Where a robot's side cover meets its end fascia, one upright must hold both skins and the clamp of a rubber bumper. Coordinates run from the robot's middle at floor level: x to the left, y rearward, z up. The post stands on a steel base at z = 28. The skins' inner face is the plane x = -362 as far as y = 326; from there it leans inward by 5°. M5 screws come in at (y, z) = (316, 241) and (303, 37) for the cover and at (345, 196) and (345, 72) for the fascia. M4 screws for the clamp are at (321, 37) and (321, 53). A steel strip, 32 mm high, runs along the base in the same plane and ends at y = 332. Two per robot make 300 a year.

Six screws enter from one side over a height of about 200 mm, so the post is a tall face that follows both skins. I cut it from 3 mm S235 and bend it twice.

The first bend turns a flange about 30 mm deep inward at y = 292. It stiffens the post against a push on the skin and gives the weld on the base a second direction. The second bend is the 5° lean at y = 326, so that cover and fascia each lie flat on their own part of the face. The post is 227 mm high and ends at z = 255, 14 mm above the top screw.

The lower rear corner is cut away from y = 331 up to z = 62, so the strip's end fits in the same plane. Clinch nuts take the screws, in 6.4 mm holes for M5 and 5.4 mm for M4, because nobody can reach a loose nut behind the skin. Three of these holes lie nearer to a bend than the usual two thicknesses, 6 mm: the edge of the lower cover hole is 3.3 mm from the first bend, and the edges of both clamp holes are 2.1 mm from the second. Bending can pull them out of round, and a clinch nut needs a round hole, so these three must be cut at 4 mm and opened to size after bending.

The model, in CadQuery:

```python
"""Mirrored corner post."""

import math
import cadquery as cq

WIDTH = 730
SKIN = 3
SIDE_SEAM_Y = 326
SIDE_DRAFT = 5
FASCIA_LOW = 62
COVER_SCREWS = [(316, 241), (303, 37)]
FASCIA_SCREWS = [(345, 196), (345, 72)]
BUMPER_END = 332
CLAMP_SCREWS = [(321, 37), (321, 53)]
GROUND_GAP = 20
PLATE = 8
SHEET = 3
POST_Y, POST_TOP, POST_FLANGE = (292, 356), 255, 30
CLINCH = {4: (5.4, 7.9), 5: (6.4, 8.7)}  # self-clinching nuts: shank and body


def sin(degrees):
    return math.sin(math.radians(degrees))


def cos(degrees):
    return math.cos(math.radians(degrees))


def tan(degrees):
    return math.tan(math.radians(degrees))


def flank(y, z):
    """A workplane on the robot's +x side, its y up; beyond the seam it follows the fascia's draft."""
    past = max(y - SIDE_SEAM_Y, 0)
    lean = SIDE_DRAFT if past > 0 else 0
    return cq.Workplane(
        cq.Plane(
            origin=(HALF - past * tan(SIDE_DRAFT), y, z),
            xDir=(-sin(lean), cos(lean), 0),
            normal=(cos(lean), sin(lean), 0),
        )
    )


HALF, BASE_TOP = WIDTH / 2, GROUND_GAP + PLATE


def make_corner_post():
    """At +x, +y: takes the screws of the cover's side, the fascia's side and a bumper clamp."""
    middle, (near, far) = HALF - SKIN - SHEET / 2, POST_Y
    half = SHEET / 2
    outer, inner = middle + half, middle - half
    end = middle - (far - SIDE_SEAM_Y) * tan(SIDE_DRAFT)
    across = (half * cos(SIDE_DRAFT), half * sin(SIDE_DRAFT))
    miter = half * tan(SIDE_DRAFT / 2)

    post = (
        cq.Workplane("XY", origin=(0, 0, BASE_TOP))
        .polyline(
            [
                (middle - POST_FLANGE, near - half),
                (outer, near - half),
                (outer, SIDE_SEAM_Y + miter),
                (end + across[0], far + across[1]),
                (end - across[0], far - across[1]),
                (inner, SIDE_SEAM_Y - miter),
                (inner, near + half),
                (middle - POST_FLANGE, near + half),
            ]
        )
        .close()
        .extrude(POST_TOP - BASE_TOP)
    )
    # bends with an inside radius of one thickness
    post = post.edges("|Z").filter(lambda e: abs(e.Center().x - inner) < 0.001).fillet(SHEET)
    post = post.edges("|Z").filter(lambda e: abs(e.Center().x - outer) < 0.001).fillet(2 * SHEET)

    # the steel strip's end lies in this notch
    post = post.cut(
        flank(BUMPER_END - 1, BASE_TOP)
        .rect(far - near, FASCIA_LOW - BASE_TOP, centered=False)
        .extrude(-4 * SHEET)
    )

    for size, screws in ((5, COVER_SCREWS + FASCIA_SCREWS), (4, CLAMP_SCREWS)):
        for y, z in screws:
            post = post.cut(flank(y, z).circle(CLINCH[size][0] / 2).extrude(-(2 * SKIN + SHEET)))
    return post


result = make_corner_post().mirror("YZ")
```
